Design the lower half of a robot's wired hand controller, which gets dropped, and lies on a table when someone slaps its stop button. With zero at the middle of the seam, the upper half is 148 × 50 mm with 20 mm corners; a circuit board 1.6 mm thick must be held with its underside 7.4 mm above the seam, at 3.2 mm holes at (-14, ±15) and (58, ±13), above which the upper half has blind holes of 1.7 mm, 5 mm deep. The stop button is at x = -48, and a cable grommet sits on the seam at x = -74, with a groove 8.5 mm in diameter and 2.4 mm wide and a 10.5 mm collar inside; 1,000 controllers are made a year.

A tray that takes knocks and holds a board on four posts is a natural moulding, here in ABS with 2 mm walls. That wall also fits the grommet's groove, and half of the 8.5 mm opening is in this piece.

The tray is 9 mm deep. Its 7 mm inside clears the grommet's collar, which hangs 5.25 mm below the seam. The sides have 3 degrees of draft, and the lower edge is rounded by 4 mm for the hand.

Four posts rise through the seam to the board. They are hollow from below, so 2.2 × 9.5 mm screws sit deep inside them. Each passes 3.4 mm of plastic and the board, then bites 4.5 mm into the upper half. One set of screws thus holds board and case.

Shallow seats take rubber feet at x = -60 and 46. The stop button at -48 lies between them, so a slap on its middle doesn't tip the controller.

CAD program (CadQuery, mm):

```python
"""Controller bottom. Here z = 0 is its underside, and the seam is at z = 9."""

import cadquery as cq

STICK_L = 148
STICK_W = 50
STICK_SEAM = 9
STICK_R = 20
STICK_WALL, STICK_BOSSES, STICK_BOARD_Z = 2, ((-14, -15), (-14, 15), (58, -13), (58, 13)), 16.4
STICK_FOOT, STICK_FOOT_SINK, STICK_FEET = (8, 1.5), 0.5, [(x, y) for x in (-60, 46) for y in (-12, 12)]
GROMMET_D = 8.5


def stick_half(wall=0):
    """The bottom half as a solid from the seam down, or with a wall the room inside it."""
    outline = (
        cq.Sketch()
        .rect(STICK_L - 2 * wall, STICK_W - 2 * wall)
        .vertices()
        .fillet(STICK_R - wall)
        .reset()
    )
    seam = cq.Plane(origin=(0, 0, STICK_SEAM), xDir=(1, 0, 0), normal=(0, 0, -1))
    return (
        cq.Workplane(seam)
        .placeSketch(outline)
        .extrude(STICK_SEAM - wall, taper=3)
        .faces("<Z")
        .edges()
        .fillet(4 - wall)
    )


def stick_cable_way():
    return (
        cq.Workplane("YZ", origin=(-STICK_L / 2, 0, STICK_SEAM))
        .circle(GROMMET_D / 2)
        .extrude(STICK_WALL + 1)
    )


STICK_SCREW_Z = STICK_BOARD_Z - 3.4


def boss_cones(r1, r2, height):
    """A cone standing on z = 0 at each boss."""
    cone = cq.Solid.makeCone(r1, r2, height)
    return cq.Workplane("XY").pushPoints(STICK_BOSSES).eachpoint(lambda loc: cone.moved(loc))


def make_stick_bottom():
    feet = (
        cq.Workplane("XY")
        .pushPoints(STICK_FEET)
        .circle(STICK_FOOT[0] / 2 + 0.2)
        .extrude(STICK_FOOT_SINK, both=True)
    )
    return (
        stick_half()
        .cut(stick_half(STICK_WALL))
        .union(boss_cones(5, 4.5, STICK_BOARD_Z))
        .cut(boss_cones(3.5, 3.1, STICK_SCREW_Z))
        .cut(boss_cones(1.2, 1.4, STICK_BOARD_Z))
        .cut(feet)
        .cut(stick_cable_way())
    )


result = make_stick_bottom()
```
